The lower half of a robot's head: a stylised face that turns with the neck and carries the helmet. Datum: centre of the neck flange's top; x across, y to the rear, z up.

- Flange: 66 mm across, 17 mm cable bore, four M4 threads on a 46 circle at 45 degrees.
- A camera mast with a 2 mm metal foot is clamped on top by the same screws, and put in from above.
- A fixed neck housing, 66 across, ends at z = -9. The face hides it and turns 60 degrees each way round it; the chest's top is at z = -24.
- Helmet: lower edge z = 89.5, 160 wide, wall 3. Its two 2.9 × 9.5 tapping screws enter at x = ±69, y = 60, z = 99, pointing inward at 35 degrees from sideways.
- Let sound in to a microphone, and air through.
- A hand may push it with 80 N.
- 20 a year, painted, indoors.

A nose, cheeks, an inner floor and screw lugs in one piece would need a many-part mould, so at 20 a year it is sintered in PA12 with 3 mm walls, then filled and painted.

The shell starts at z = -19, which hides the neck housing and stays 5 above the chest. A 4 mm floor at z = 0 lies on the flange, clamped under the mast's metal foot. At the top, a rim 2.5 thick stiffens the edge round a 128 mm opening, through which the mast goes in.

Two lugs rise past the rim inside the helmet. Their 2.3 mm pilots meet its screws square on. Two shallow dimples beside the nose hide four slits, 11 × 2, for the microphone.

A 14 × 5 vent opens each side of the jaw at z = 5.5 to 10.5, just above the floor, and airs the head. With the vents 8 mm lower, their cut would run on across the floor's underside and leave 1.5 mm there, right at the two front screws, and what was left of the floor would shut them off from the room above. So the floor keeps its full 4 mm at the screws. The face is still to be tested there with the 80 N push.

CAD program (FreeCAD, mm):

```python
"""Face. Heights are counted from the ground: the datum, the neck flange's top, lies at z = 1434."""

import math
import FreeCAD as App
import Part
from FreeCAD import Vector

WALL = 3
FACE = [(1415, 29, -69, 42, -30, 48), (1443, 32, -76, 53, -33, 62), (1480, 39, -82, 67, -38, 76), (1523, 55, -84, 78, -44, 83)]
VISOR_HALF = 80
HEAD_REAR, HEAD_REAR_R = 86, 60
FREE = {2: 2.4, 3: 3.4, 4: 4.5, 5: 5.5, 6: 6.6, 8: 9}  # clearance holes
TAPPING = {2.2: (2.6, 1.7, 4.2, 1.8), 2.9: (3.3, 2.3, 5.5, 2.4), 3.5: (4, 2.8, 6.6, 2.9), 4.2: (4.7, 3.3, 8, 3.5)}
SLAB_T = 8
BEAM_Z = 1381
NECK_Z = BEAM_Z + SLAB_T
NECK_L = 36
SPINDLE_BORE = 17
SPINDLE_STEP = 1.5
SPINDLE_FLANGE_T = 7.5
HEAD_CIRCLE = 46
HEAD_Z = NECK_Z + NECK_L + SPINDLE_STEP + SPINDLE_FLANGE_T
HEAD_FLOOR = 4
CROWN_SCREW_Z, CROWN_SCREWS = 1533, (35, 145)
Z = Vector(0, 0, 1)
SIDES = (1, -1)


def sin(a):
    return math.sin(math.radians(a))


def cos(a):
    return math.cos(math.radians(a))


def tan(a):
    return math.tan(math.radians(a))


def circle_of(d, count=4, first=45):
    """The places on a bolt circle."""
    return [(d / 2 * cos(first + 360 * k / count), d / 2 * sin(first + 360 * k / count)) for k in range(count)]


def inset(points, by):
    """A polygon, counter-clockwise, with every side moved inward."""
    out = []
    for a, b, c in zip([points[-1], *points], points, [*points[1:], points[0]]):
        n, m = (Vector(p[1] - q[1], q[0] - p[0], 0).normalize() for p, q in ((a, b), (b, c)))
        shift = (n + m) * (by / (1 + n.dot(m)))
        out.append((b[0] + shift.x, b[1] + shift.y))
    return out


def softened(corners, radius):
    """A closed outline with rounded corners."""
    arcs = []
    for a, b, c in zip([corners[-1], *corners], corners, [*corners[1:], corners[0]]):
        u, v = (a - b).normalize(), (c - b).normalize()
        half = math.degrees(u.getAngle(v)) / 2
        leg = min(radius / tan(half), 0.42 * (a - b).Length, 0.42 * (c - b).Length)
        r = leg * tan(half)
        arcs.append((b + u * leg, b + (u + v).normalize() * (r / sin(half) - r), b + v * leg))
    edges = []
    for p, q in zip(arcs, [*arcs[1:], arcs[0]]):
        edges.append(Part.Arc(*p).toShape())
        edges.append(Part.LineSegment(p[2], q[0]).toShape())
    return Part.Wire(edges)


def facets(rows, wall=0, ends=(0, 0), radius=6, ruled=True):
    """A faceted solid with soft edges through rows. With wall, the room inside it; ends: how far that stops short of each end."""
    rows = [list(r) for r in rows]
    rows[0][0] += ends[0]
    rows[-1][0] -= ends[1]
    wires = [softened([Vector(x, y, level) for x, y in inset(points, wall)], max(radius - wall, 1.5)) for level, points in rows]
    return Part.makeLoft(wires, True, ruled, False, 8)


def slot(at, along, size, way):
    """A slot with round ends and upright height, centred on a point and extruded the given way."""
    length, height = size
    r = height / 2
    a, b = at - along * (length / 2 - r), at + along * (length / 2 - r)
    up = Z * r
    outline = Part.Wire([
        Part.LineSegment(a - up, b - up).toShape(),
        Part.Arc(b - up, b + along * r, b + up).toShape(),
        Part.LineSegment(b + up, a + up).toShape(),
        Part.Arc(a + up, a - along * r, a - up).toShape(),
    ])
    return Part.Face(outline).extrude(way)


def face_body(wall=0, ends=(0, 0)):
    rows = [(z, [(-m, f), (0, f - 5), (m, f), (w, c), (w, r * 0.3), (w * 0.8, r * 0.75), (w * 0.3, r), (-w * 0.3, r), (-w * 0.8, r * 0.75), (-w, r * 0.3), (-w, c)])
            for z, m, f, w, c, r in FACE]
    return facets(rows, wall=wall, ends=ends, radius=12, ruled=False)


NOSE = [(1452, [(-9, -81), (0, -87), (9, -81), (0, -79.5)]), (1459, [(-8, -82), (0, -91), (8, -82), (0, -81)]), (1492, [(-4, -86), (0, -88.4), (4, -86), (0, -85.5)])]
DIMPLE_X, DIMPLE_Y, DIMPLE_Z, DIMPLE_R = 15, -100, 1470, 18
SLIT, SLIT_PITCH, JAW_VENT, JAW_VENT_AT = (11, 2), 8, (14, 5), (-22, 1442)  # the vents open above the floor

top = FACE[-1][0]
floor = Part.makeBox(200, 200, HEAD_FLOOR, Vector(-100, -100, HEAD_Z))
rim = Part.makeBox(200, 200, WALL - 0.5, Vector(-100, -100, top - WALL))
rim = rim.cut(Part.makeCylinder(128 / 2, 20, Vector(0, -4, top - 10)))
ribs = floor.fuse(rim).common(face_body(WALL / 2))

body = face_body().cut(face_body(WALL, (-1, -1)))
body = body.fuse(ribs)
body = body.fuse(facets(NOSE, radius=2))
for side in SIDES:
    body = body.cut(Part.makeSphere(DIMPLE_R, Vector(side * DIMPLE_X, DIMPLE_Y, DIMPLE_Z)))
for side in SIDES:
    for level in SIDES:
        at = Vector(side * DIMPLE_X, DIMPLE_Y, DIMPLE_Z + level * SLIT_PITCH / 2)
        body = body.cut(slot(at, Vector(1, 0, 0), SLIT, Vector(0, 30, 0)))  # for the microphone
body = body.cut(slot(Vector(-100, *JAW_VENT_AT), Vector(0, 1, 0), JAW_VENT, Vector(200, 0, 0)))
body = body.cut(Part.makeCylinder(SPINDLE_BORE / 2, HEAD_FLOOR, Vector(0, 0, HEAD_Z)))
for x, y in circle_of(HEAD_CIRCLE):
    body = body.cut(Part.makeCylinder(FREE[4] / 2, HEAD_FLOOR, Vector(x, y, HEAD_Z)))
for a in CROWN_SCREWS:
    place = Vector(HEAD_REAR_R * cos(a) + math.copysign(VISOR_HALF - HEAD_REAR_R, cos(a)), HEAD_REAR - HEAD_REAR_R + HEAD_REAR_R * sin(a), CROWN_SCREW_Z)
    inward = Vector(-cos(a), -sin(a), 0)
    boss = Part.makeBox(9, 10, 17, Vector(0, -5, -3.5 - 17 / 2))
    turn = App.Placement(place + inward * (WALL + 0.3), App.Rotation(Z, a + 180))
    body = body.fuse(boss.transformed(turn.toMatrix()))
    body = body.cut(Part.makeCylinder(TAPPING[2.9][1] / 2, 14, place, inward))

result = body
Part.show(result)
```
